Design the rear wall of a wire feeder's case, which rides on a robot's elbow. The wall closes the end of a bent 5052 aluminium shell and is joined to it for good. Looking forward, measure leftward from the shell's right inner wall and upward from its inner floor.

- Shell: 108 mm wide and 208 high inside, with 4 mm bend radii. Its left wall is only 44 mm high, and its top reaches only 38 mm leftward; the lid closes the rest, and lies on the rear wall's left and top edges there.
- Closed lid: cuts off the upper left corner at 45°, from (108, 168) to (68, 208).
- Wire conduit coupling, M12 × 1, at (75, 101).
- Gas coupling, M12 × 1, at (83, 29).
- Electric socket, M20 × 1.5 with its own lock nut, at (25, 59).
- Hoses and leads tug with up to 50 N.
- Dust and spatter outside.

The case is carried by the arm, so weight matters. Volume: 300 a year.

It must weld to a 5052 shell, so it is the same alloy, laser-cut flat from 3 mm sheet. The loads are small: 50 N on a coupling is little for a plate welded along its bottom and one whole side.

The outline fills the shell, 108 × 208 mm. Three corners have 4 mm chamfers, which clear the shell's bend radii. The fourth is cut back 42 mm at 45°, so the closed lid passes it by about 1 mm.

Both M12 × 1 couplings screw straight into the wall. The fine thread gives three turns in 3 mm, enough with thread lock. An M20 × 1.5 thread would have only two, so the socket goes through a plain 20.5 mm hole and its lock nut holds it.

The two threads are tapped before welding, while the wall is still flat and easy to hold. It is powder coated together with the case, with both threads plugged, as a coat on their flanks would keep the couplings out.

CAD program (FreeCAD, mm):

```python
"""Feeder back.

x points forward, y leftward and z up. The origin lies outside the part: the shell's right inner wall is at y = -43, its inner floor at z = 241,
and the wall's outer face at x = -125.
"""

import FreeCAD as App
import Part
from FreeCAD import Vector

FEEDER_SOCKET_THREAD = 20
PAD_Z = 214
FEEDER_X = (-125, 78)
FEEDER_Y = (-46, 68)
FEEDER_TOP = 452
FEEDER_T = 3
FEEDER_CHAMFER = 42
TRAY_T = 4
INSULATOR_H = 20
FEEDER_FLOOR = PAD_Z + TRAY_T + INSULATOR_H
WALL_Y, WALL_Z = (FEEDER_Y[0] + FEEDER_T, FEEDER_Y[1] - FEEDER_T), (FEEDER_FLOOR + FEEDER_T, FEEDER_TOP - FEEDER_T)
FEEDER_END = [(WALL_Y[0], WALL_Z[0], 4), (WALL_Y[1], WALL_Z[0], 4), (WALL_Y[1], WALL_Z[1], FEEDER_CHAMFER), (WALL_Y[0], WALL_Z[1], 4)]
PARTITION_Y = 12
DRIVE_AT = (-36, 342)
FEED_PLATE_T = 10
WIRE_AT = (PARTITION_Y + FEED_PLATE_T + 10, DRIVE_AT[1])
GAS_AT = (40, 270)
# y, z and diameter
REAR_FITTINGS = [(*WIRE_AT, 12), (*GAS_AT, 12)]
REAR_SOCKET = (-18, 300, FEEDER_SOCKET_THREAD + 0.5)


def outline(points, at):
    """A face square to x through (y, z) corners; the third number chamfers the corner."""
    corners = []
    for i, (y, z, size) in enumerate(points):
        corner = Vector(at, y, z)
        for near in (points[i - 1], points[(i + 1) % len(points)]):
            way = Vector(at, near[0], near[1]) - corner
            corners.append(corner + way * (size / way.Length))
    return Part.Face(Part.makePolygon(corners + corners[:1]))


wall = outline(FEEDER_END, FEEDER_X[0]).extrude(Vector(FEEDER_T, 0, 0))
for y, z, d in [*REAR_FITTINGS, REAR_SOCKET]:
    wall = wall.cut(Part.makeCylinder(d / 2, FEEDER_T + 2, Vector(FEEDER_X[0] - 1, y, z), Vector(1, 0, 0)))

result = wall
Part.show(result)
```
